Between a hollow reducer and the electrically insulated faceplate of a welding positioner sits this hub. The reducer's output face is 160 mm across, with a 70 mm centring recess 5 mm deep, nine M10 threads on a 116 mm circle and, midway between two of them, an 8 mm dowel at 58 mm radius that stands 10 mm out. Grease must not leak out there. On top lies a 200 mm insulating disc; a ring of 70 mm bore, with 8.5 mm of depth, centres the faceplate. Nine M8 screws on a 176 mm circle come down from it, but insulation lets them be tightened only lightly, so two 20 mm insulating pins take the 1,200 N m peak torque. A 42 mm tube with a head 46 mm across and 16 mm long is held in the centre. With the work tilted, the hub also bears 440 N m of bending. 200 are made a year.

Nearly everything here is round, so I turn it from C45, drill it and mill the dowel's slot: 200 mm across and 22 mm thick. Spigots of 69.96 mm centre it below, 4 mm high, and the faceplate's ring above, 8 mm high.

The M10 heads are sunk 11 mm, clear of the disc, with 11 mm left to clamp. Bending adds only 4 × 440 / (9 × 0.116) = 1.7 kN to a screw. The dowel sits in a slot that points at the axis, so it sets the angle without fighting the spigot. An O-ring groove round the lower spigot keeps the grease in.

The pins stand on a 168 mm circle and carry 7.1 kN each, in holes 16 mm deep. They are 200° apart, because nine screws put one exactly opposite the first pin. The tube's head is pressed into a 46 mm seat, and its shank passes a 43 mm bore.

The model, in CadQuery:

```python
"""Table hub."""

import math
import cadquery as cq

SLIP = 0.04
LEAD = 0.8                      # lead-in chamfer
SPOT = 1                        # the reducer's seat on the welded deck below is faced this deep
CLEARANCE = {3: 3.4, 4: 4.5, 5: 5.5, 6: 6.6, 8: 9, 10: 11}
COUNTERBORE = {5: (10, 5.5), 8: (14, 9), 10: (18, 11)}          # diameter, depth
DOWEL_D = 8
DOWEL_DEPTH = 11
DOWEL_SLOT_L = 10
DECK_T = 25
DECK_Z = 25
DECK_TOP = DECK_Z + DECK_T
TABLE_SEAT = DECK_TOP - SPOT
TABLE_H = 50
TABLE_OUTPUT_PCD = 116
TABLE_OUTPUT_SCREWS = 9
GROOVE_W = 3.5
GROOVE_DEPTH = 1.9
TUBE_D = 42
TUBE_HEAD_D = 46
TUBE_HEAD = 16
TABLE_T = 24
TABLE_Z = 149
TABLE_UNDER = TABLE_Z - TABLE_T
HUB_Z, HUB_D, HUB_PILOT, HUB_PILOT_H, HUB_NOSE = TABLE_SEAT + TABLE_H, 200, 70, 4, 8
HUB_PCD, HUB_SCREWS, HUB_O_RING, HUB_DOWEL = 176, 9, 80, (TABLE_OUTPUT_PCD / 2, 0)
INSULATION_T = 4
HUB_T = TABLE_UNDER - INSULATION_T - HUB_Z
PIN_D = 20
PIN_DEPTH = 15
PIN_PCD = 168
PIN_ANGLES = (20, 220)


def polar(radius, angle):
    return radius * math.cos(math.radians(angle)), radius * math.sin(math.radians(angle))


def circle_of(pcd, count, start=0):
    return [polar(pcd / 2, start + 360 * k / count) for k in range(count)]


TABLE_OUTPUT_SPOTS = circle_of(TABLE_OUTPUT_PCD, TABLE_OUTPUT_SCREWS, 180 / TABLE_OUTPUT_SCREWS)
HUB_SPOTS = circle_of(HUB_PCD, HUB_SCREWS)
PIN_SPOTS = [polar(PIN_PCD / 2, angle) for angle in PIN_ANGLES]


def o_ring_groove(bore):
    return cq.Workplane("XY").circle(bore / 2 + GROOVE_W).circle(bore / 2).extrude(GROOVE_DEPTH)


def corners(points):
    return zip(points[-1:] + points[:-1], points, points[1:] + points[:1])


def left_turn(a, b, c):
    return (b[0] - a[0]) * (c[1] - b[1]) - (b[1] - a[1]) * (c[0] - b[0]) > 0


def broken(points, size=LEAD):
    """A counter-clockwise half section (radius, z) with its outside corners chamfered."""
    out = []
    for a, b, c in corners(points):
        if left_turn(a, b, c) and b[0] > 0:
            cut = min(size, math.dist(a, b) / 3, math.dist(b, c) / 3)
            cut = math.floor(cut * 10 + 1e-6) / 10
            out += [tuple(v + (w - v) * cut / math.dist(b, end) for v, w in zip(b, end)) for end in (a, c)]
        else:
            out.append(b)
    return out


def stepped(outside, inside):
    """A half section from steps (diameter, z from, z to), both listed upward."""
    rim = [(d / 2, z) for d, *ends in outside for z in ends]
    bore = [(d / 2, z) for d, *ends in inside for z in ends]
    return rim + bore[::-1]


HUB_TOP = HUB_T + HUB_NOSE
HUB_SECTION = broken(stepped(
    [(HUB_PILOT - SLIP, -HUB_PILOT_H, 0), (HUB_D, 0, HUB_T), (HUB_PILOT - SLIP, HUB_T, HUB_TOP)],
    [(TUBE_D + 1, -HUB_PILOT_H, HUB_TOP - TUBE_HEAD), (TUBE_HEAD_D, HUB_TOP - TUBE_HEAD, HUB_TOP)]))


def hub_dowel_slot():
    """The pilot centres the hub; the dowel only clocks it, in a slot that points at the axis."""
    return cq.Workplane("XY").pushPoints([HUB_DOWEL]).slot2D(DOWEL_SLOT_L, DOWEL_D).extrude(DOWEL_DEPTH)


result = (
    cq.Workplane("XZ")
    .polyline(HUB_SECTION).close()
    .revolve(360, (0, 0, 0), (0, 1, 0))
    .cut(o_ring_groove(HUB_O_RING))
    .copyWorkplane(cq.Workplane("XY", origin=(0, 0, HUB_T)))
    .pushPoints(TABLE_OUTPUT_SPOTS).cboreHole(CLEARANCE[10], *COUNTERBORE[10])
    .pushPoints(HUB_SPOTS).hole(8)
    .pushPoints(PIN_SPOTS).hole(PIN_D, PIN_DEPTH + 1)
    .cut(hub_dowel_slot())
)
```
